Housing of a panel-mounted selector switch head; 100,000 a year. Millimetres from its face on the panel gasket, front plus.

- Passes a 22.3 hole; panel plus gasket up to 7; neighbours at 30 pitch. Bright metal look.
- Collar clamps four lugs at the rear end, -17: 21.6 across, 1.3 thick, 30 to 60° either side of a line rising 15° leftward. About 1,250 N; earths touchable metal.
- Rotor: 22.5 collar at 5 to 5.9, 12.1 tube through -8. Its 40° stop lugs, left and right at 1.8 to 5, must stop at ±45° under 1.5 N m.
- Spring: 14.8 across, foot at -7.2, 19 N. Cam, 15.4 across, pulls forward at -8.4, 99 N.
- Ring keys, top and bottom: 2.6 wide, radius 9.95, down to -7.4.
- Pushers, left and right: 2.9 wide, radius 9, from -8.8 to -15.8.
- Rear guide: barbs top and bottom at -9.8, radius 9.56. Its flange, -15.8 to -17, has ears left and right (5.5 wide, radius 9.45) and top and bottom (3.1 wide, radius 9.05), and two tabs on the lugs' 15° line (4.4 wide, radius 9.9).
- Lip seal: 26.8 across free, heel at 6.1.

The clamp puts over 125 MPa on the lugs for years, and the front must look like metal, so I cast the body in zinc and plate it. One casting also gives the collar's screw an earth path and forms every internal seat without machining.

The bezel is 29 mm across, the shank 21.9. A 1.2 mm rib with a 12.3 mm bore guides the rotor's tube. The spring stands on its front and the cam pulls on its back, so those forces meet in the rib. A funnel centres the spring.

Two shoulders, each 180 − 90 − 40 = 50° wide, end the throw. Keyways run through them; behind these only about 0.75 mm of wall remains, which is thin to fill. Tracks guide the pushers, and two windows catch the guide.

Draft is 0.9° outside and 1.8° in the bore, but 0.6° in keyways and pusher tracks and none in the rib's short bore, where play matters. The stop faces, 3.1 mm high, and the rear rim's seats, 1.2 mm deep, are drawn with none either and would drag in the die. They must get 0.6° too: with the shoulders still 50° wide at their feet and the seats full size at the rear, that takes only 0.03 and 0.01 mm a side. Slides form lugs and windows.

The part in build123d (millimetres):

```python
"""Body."""

from math import radians, tan
from build123d import *

THROW = 45  # degrees each way
DRAFT, DIE_DRAFT, CORE_DRAFT = 0.6, 0.9, 1.8  # keyways and pusher tracks, outside, inside
PLAY = 0.1
BARB_L = 1.3
SNAP_PLAY = 0.15
BEZEL_R, BEZEL_Z, RIM_R, RIM_Z = 14.5, 10, 13.2, 10.5
SHANK_R, SHANK_Z = 10.95, -8  # IEC 60947-5-1 D22: hole 22.3, panels 1 to 6 thick
NECK_R, END_Z = 10.3, -17
LUG_R, LUG_Z, LUG_FROM, LUG_W = 10.8, -15.7, 5.5, 3.8  # four latch lugs for the fixing collar
TOOTH_W, TOOTH_Z = 0.9, -14.5  # at the square end of each lug
NOTCH_W, NOTCH_ANGLE = 4.6, 165
SEAT_R, SEAT_Z = 13, 6.1  # seat of the lip seal
JOURNAL_R, FLOOR_Z, STOP_Z = 11.4, 1.6, 4.7  # front bearing and stop shoulders
BORE_R, RIB_R, RIB_Z, RIB_BACK_Z = 9.4, 6.15, -7.2, -8.4  # spring pocket and rear bearing
NEST_R, NEST_Z = 7.6, -5.5  # funnel that centres the spring's foot
KEYWAY_R, KEYWAY_W, KEYWAY_Z = 10.2, 2.8, -7.7  # for the centring ring, through the stop shoulders
CAM_BORE_R, TRACK_R, TRACK_W, ARM_TRACK_W = 8.3, 9.35, 3.2, 3.6  # tracks for pushers and guide arms
RECESS_R, RECESS_Z, CATCH_Z, CATCH_W = 9.55, -15.8, -9.8, 3  # for the rear guide
STOP_ARC = 40
BOSS_W = 5.5
ABOVE = (Align.CENTER, Align.CENTER, Align.MIN)


def lean(height, angle=DRAFT):
    return abs(height) * tan(radians(angle))


def radial(angle):
    return Plane.XZ.rotated((0, 0, angle))


def section(*corners, plane=Plane.XZ):
    """An outline through (r, z) corners; a third number rounds that corner."""
    with BuildSketch(plane) as outline:
        Polygon(*[corner[:2] for corner in corners], align=None)
        for r, z, radius in (corner for corner in corners if len(corner) == 3):
            fillet(outline.vertices().sort_by_distance((r, z, 0))[0], radius)
    return outline.sketch


def blade(r, length, width, corner, start, end, angle=DRAFT):
    """A rounded bar at radius r that narrows by its draft from z = start to z = end."""
    with BuildPart() as bar:
        for z, less in ((start, 0), (end, 2 * lean(end - start, angle))):
            with BuildSketch(Plane.XY.offset(z)), Locations((r, 0)):
                RectangleRounded(length - less, width - less, corner)
        loft(ruled=True)
    return bar.part


with BuildPart() as body:
    # Neck, shank and bezel, then the stepped bore from front to rear
    revolve(section(
        (NECK_R, END_Z), (NECK_R + lean(END_Z - SHANK_Z, DIE_DRAFT), SHANK_Z - 0.4),
        (SHANK_R - lean(SHANK_Z, DIE_DRAFT), SHANK_Z), (SHANK_R, 0, 0.3),
        (BEZEL_R, 0), (BEZEL_R - lean(BEZEL_Z, DIE_DRAFT), BEZEL_Z, 0.2), (RIM_R, RIM_Z),
        (SEAT_R, RIM_Z, 0.1), (SEAT_R - lean(RIM_Z - SEAT_Z, CORE_DRAFT), SEAT_Z, 0.3),
        (JOURNAL_R, SEAT_Z), (JOURNAL_R - lean(SEAT_Z - FLOOR_Z, CORE_DRAFT), FLOOR_Z, 0.3),
        (BORE_R, FLOOR_Z), (BORE_R - lean(FLOOR_Z - NEST_Z, CORE_DRAFT), NEST_Z),
        (NEST_R + 0.05, RIB_Z + 0.7), (NEST_R, RIB_Z, 0.15),
        (RIB_R, RIB_Z), (RIB_R, RIB_BACK_Z),
        (CAM_BORE_R - lean(END_Z - RIB_BACK_Z, CORE_DRAFT), RIB_BACK_Z), (CAM_BORE_R, END_Z)))
    # Shoulders that end the throw
    arc = 180 - 2 * THROW - STOP_ARC
    for middle in (90, 270):
        revolve(section((BORE_R, FLOOR_Z), (JOURNAL_R, FLOOR_Z), (JOURNAL_R, STOP_Z), (BORE_R + 0.1, STOP_Z),
                        plane=radial(middle - arc / 2)), revolution_arc=arc)
    # Latch lugs, a pair beside each of two notches, with a tooth and a lead-in for the collar
    for width, z in ((LUG_W, LUG_Z), (TOOTH_W, TOOTH_Z)):
        with BuildSketch(Plane.XY.offset(END_Z)):
            with PolarLocations(LUG_FROM + width / 2, 2, NOTCH_ANGLE + 90):
                Rectangle(width, 2 * LUG_R)
            Circle(LUG_R, mode=Mode.INTERSECT)
            Circle(NECK_R - 0.2, mode=Mode.SUBTRACT)
        extrude(amount=z - END_Z)
    revolve(section((LUG_R - 0.3, END_Z), (LUG_R + 0.3, END_Z), (LUG_R + 0.3, END_Z + 0.6)), mode=Mode.SUBTRACT)
    # Seats for the guide's ears, and notches, in the rear rim
    with BuildSketch(Plane.XY.offset(END_Z)):
        Circle(RECESS_R)
        Rectangle(2 * RECESS_R, BOSS_W + 2 * PLAY, mode=Mode.INTERSECT)
        Rectangle(ARM_TRACK_W, 2 * TRACK_R)
        with PolarLocations(RECESS_R, 4, NOTCH_ANGLE):
            Rectangle(5, NOTCH_W)
    extrude(amount=RECESS_Z - END_Z, mode=Mode.SUBTRACT)
    # Keyways, tracks, and windows for the guide's barbs
    with PolarLocations(0, 2, 90):
        add(blade(KEYWAY_R - 1.5, 3, KEYWAY_W, 0.2, STOP_Z, KEYWAY_Z), mode=Mode.SUBTRACT)
        add(blade(TRACK_R - 1.25, 2.5, ARM_TRACK_W, 0.2, RECESS_Z, RIB_BACK_Z, CORE_DRAFT), mode=Mode.SUBTRACT)
    with PolarLocations(0, 2):
        add(blade(TRACK_R - 1.25, 2.5, TRACK_W, 0.2, RECESS_Z, RIB_BACK_Z), mode=Mode.SUBTRACT)
    with Locations((0, 0, CATCH_Z - SNAP_PLAY)), PolarLocations(NECK_R, 2, 90):
        Box(3, CATCH_W, BARB_L + SNAP_PLAY, align=ABOVE, mode=Mode.SUBTRACT)

result = body.part
```
